A hand latch pulls a chamber door shut by rolling over a steel hook. Design the roller at the tip of its lever.

Requirements, measured from the roller's axis:
- It turns on a fixed 4 mm coiled spring pin.
- It runs in a fork 6.2 mm wide. The fork's floor is 7 mm from the axis, and its cheeks are rounded at a radius of 5 mm.
- Only the roller may touch the hook, never the cheeks. The hook can be adjusted to suit the roller's size.
- The load is about 220 N as the lever passes dead centre, a few dozen times a day.
- It works in a clean room, so it must run dry.
- 60 a year.

Running dry on a steel pin and against a steel hook calls for a bearing metal, so the roller is phosphor bronze. It is a plain ring, turned, drilled and parted from bar, then tumbled to take off the burrs.

The outside diameter is 12 mm. That stands 1 mm proud of the fork's cheeks, so they stay off the hook, and leaves 1 mm to the fork's floor. A width of 6 mm gives 0.2 mm of side play.

The bore is 4.5 mm, half a millimetre over the pin's nominal size. A 4 mm coiled spring pin measures 4.2 to 4.4 mm before it is driven in, and between the cheeks, where only the roller surrounds it, it springs back toward that size. That is up to 0.3 mm more than a bore of 4.1 mm, in which the pin could grip the roller and stop it turning; 4.5 mm clears the thickest pin by 0.1 mm. Even round a pin that stays at 4 mm, with all the play taken up, the roller stands 0.75 mm proud of the cheeks and clears the fork's floor by as much. On 4 x 6 mm of projected area, 220 N makes 9 MPa, light for bronze at this slow, short movement, so there is no need for a separate bush or a needle bearing.

CAD program (build123d, mm):

```python
"""Latch roller."""

from functools import cache
from build123d import *

STANDING = (Align.CENTER, Align.CENTER, Align.MIN)
CUT = Mode.SUBTRACT
HERE = Location()


def on(bases, places):
    """The pattern of places, repeated on each base."""
    return [base * place for base in bases for place in places]


ROLLER_D, ROLLER_T = 12, 6
ROLLER_PIN = 4
PIN_PLAY = 0.5  # over the nominal size; between the cheeks the coiled pin springs out to as much as 4.4


def boss(d, z0, z1, places=(HERE,), mode=Mode.ADD):
    with Locations(*on(places, [Pos(0, 0, z0)])):
        Cylinder(d / 2, z1 - z0, align=STANDING, mode=mode)


@cache
def washer(bore, outside, thick):
    with BuildPart() as ring:
        boss(outside, 0, thick)
        boss(bore, 0, thick, mode=CUT)
    return ring.part


result = washer(ROLLER_PIN + PIN_PLAY, ROLLER_D, ROLLER_T)
```
